Between the upper and lower port of a stacked SFP+ cage there is a band 6.6 mm high. Design the piece that fills it.

- It closes the band at the mouth, forms the inner wall of both ports, and latches a module in each.
- Datum: the mouth (y = 0), mid-height of the band and middle of the port, which is 14 wide.
- Module to SFF-8432: its post rests 2.5 to 5.1 behind the mouth, pushes the latch aside by 0.9 on the way in, and then pulls with up to 90 N.
- Side walls 0.25 thick, with slots 3.1 × 0.3 at z = ±3.175, y = 7, 11, 18, 22, 29 and 33. An identical piece sits beyond each inner wall and uses the same slots.
- Two light guides, 2.4 square, run through the band at x = ±1.9. Their light must show at the front.
- A connector begins at y = 38.4.
- 48,000 a year.

One U-shaped strip does it: a front 6.6 high and two legs 37 long, which stop 1.4 before the connector. Nickel silver, 0.25 thick, serves as wall and spring. The number justifies a progressive die.

Each leg has a latch 5.2 wide, cut free back to y = 16. It leans 0.3 into the port, and its tip bends away as a ramp for the post. The window runs from 2.25 to 5.45, 0.25 or more beyond the post at both ends. Beside it 2.3 mm of width remains, so 90 N gives 90 / (2.3 × 0.25) = 157 MPa. Pushing the tip aside by 0.9 strains the root by about 0.2%.

Keys 3 long pass the walls by 0.5. Those on the right sit 4 mm further back than those on the left, opposite notches in the next piece, so neighbours mesh through the shared wall.

Two arrow-shaped openings show the lamps, one pointing to each port. Four more vent the band.

CAD program (CadQuery, mm):

```python
"""Latch plate."""

import math

import cadquery as cq

SIDES = (-1, 1)
CAGE_T = 0.25
PORT_W = 14
BAND = 6.6
CUT = 0.3  # width of slits and slots in the cage
KEY_Y, KEY_L, KEY_OUT, KEY_SHIFT = (9, 20, 31), 3, 0.75, 2  # the latch plates' keys pass the walls and mesh with the next plate
LEG_L, LEG_Z, LATCH_W, LATCH_ROOT, LATCH_NOTCH = 37, (BAND - CAGE_T) / 2, 5.2, 16, 2
LATCH_PATH = [(LATCH_ROOT + 0.5, LEG_Z), (LATCH_ROOT - 0.3, LEG_Z), (1.8, LEG_Z + 0.3), (0.7, LEG_Z - 0.3)]  # the latch leans into the port, against the module
LATCH_HOLE, LATCH_HOLE_Y = (2.9, 3.2), 3.85  # SFF-8432: the module's post lies 2.5 to 5.1 behind the mouth
ARROW = 2.8
PIPE_X = 1.9


def strip(path, t, r):
    """Section of a sheet t thick, bent along its middle line with the inner radius r."""
    points = [cq.Vector(*p) for p in path]
    dirs = [(b - a).normalized() for a, b in zip(points, points[1:])]

    # ends of the straight runs, each with the direction of its run
    stations = [(points[0], dirs[0])]
    for p, u, v in zip(points[1:-1], dirs, dirs[1:]):
        setback = (r + t / 2) * math.tan(u.getAngle(v) / 2)
        stations += [(p - u * setback, u), (p + v * setback, v)]
    stations.append((points[-1], dirs[-1]))

    left = [(p.x - d.y * t / 2, p.y + d.x * t / 2) for p, d in stations]
    right = [(p.x + d.y * t / 2, p.y - d.x * t / 2) for p, d in stations]

    section = cq.Workplane("YZ").moveTo(*right[0])
    for side in (left, right[::-1]):
        section = section.lineTo(*side[0])
        for i in range(1, len(side) - 1, 2):
            section = section.lineTo(*side[i]).tangentArcPoint(side[i + 1], relative=False)
        section = section.lineTo(*side[-1])
    return section.close()


def bent(path, t, r, width):
    """A bent tongue along a path in y and z, centred on x = 0."""
    return strip(path, t, r).extrude(width / 2, both=True)


BAND_PATH = [(LEG_L, -LEG_Z), (CAGE_T / 2, -LEG_Z), (CAGE_T / 2, LEG_Z), (LEG_L, LEG_Z)]
KEY_NOTCH = (2 * (KEY_OUT - CAGE_T + 0.1), KEY_L + 0.2)


def band_holes():
    """Link arrows and vents between the two rows of ports, in x and z."""
    holes = cq.Workplane("XZ")
    for s in SIDES:
        x = s * PIPE_X
        holes = holes.polyline([(x - ARROW / 2, s * ARROW / 2), (x + ARROW / 2, s * ARROW / 2), (x, -s * ARROW / 2)]).close()
    for s in SIDES:
        for up in SIDES:
            holes = holes.polyline(
                [(3.8 * s, 0.4 * up), (5.9 * s, 0.4 * up), (5.9 * s, 1.2 * up), (4.9 * s, 2.2 * up), (3.8 * s, 2.2 * up)]
            ).close()
    return holes


keys = (
    cq.Workplane("XY")
    .pushPoints([(s * PORT_W / 2, y + s * KEY_SHIFT, up * LEG_Z) for s in SIDES for y in KEY_Y for up in SIDES])
    .box(2 * KEY_OUT, KEY_L, CAGE_T)
)
notches = (
    cq.Workplane("XY")
    .pushPoints([(s * PORT_W / 2, y - s * KEY_SHIFT) for s in SIDES for y in KEY_Y])
    .box(*KEY_NOTCH, BAND)
)
latch_slots = (
    cq.Workplane("XY")
    .pushPoints([(0, 0, up * (LATCH_NOTCH + 1)) for up in SIDES])
    .box(LATCH_W + 2 * CUT, 2 * LATCH_ROOT, 2)
)
latch = bent(LATCH_PATH, CAGE_T, CAGE_T, LATCH_W)

plate = (
    bent(BAND_PATH, CAGE_T, CAGE_T, PORT_W)
    .union(keys)
    .cut(notches)
    .cut(latch_slots)
    .union(latch)
    .union(latch.rotate((0, 0, 0), (0, 1, 0), 180))
    .cut(cq.Workplane("XY").box(*LATCH_HOLE, 2 * BAND).translate((0, LATCH_HOLE_Y, 0)))
    .cut(band_holes().extrude(-CAGE_T))
)

result = plate
```
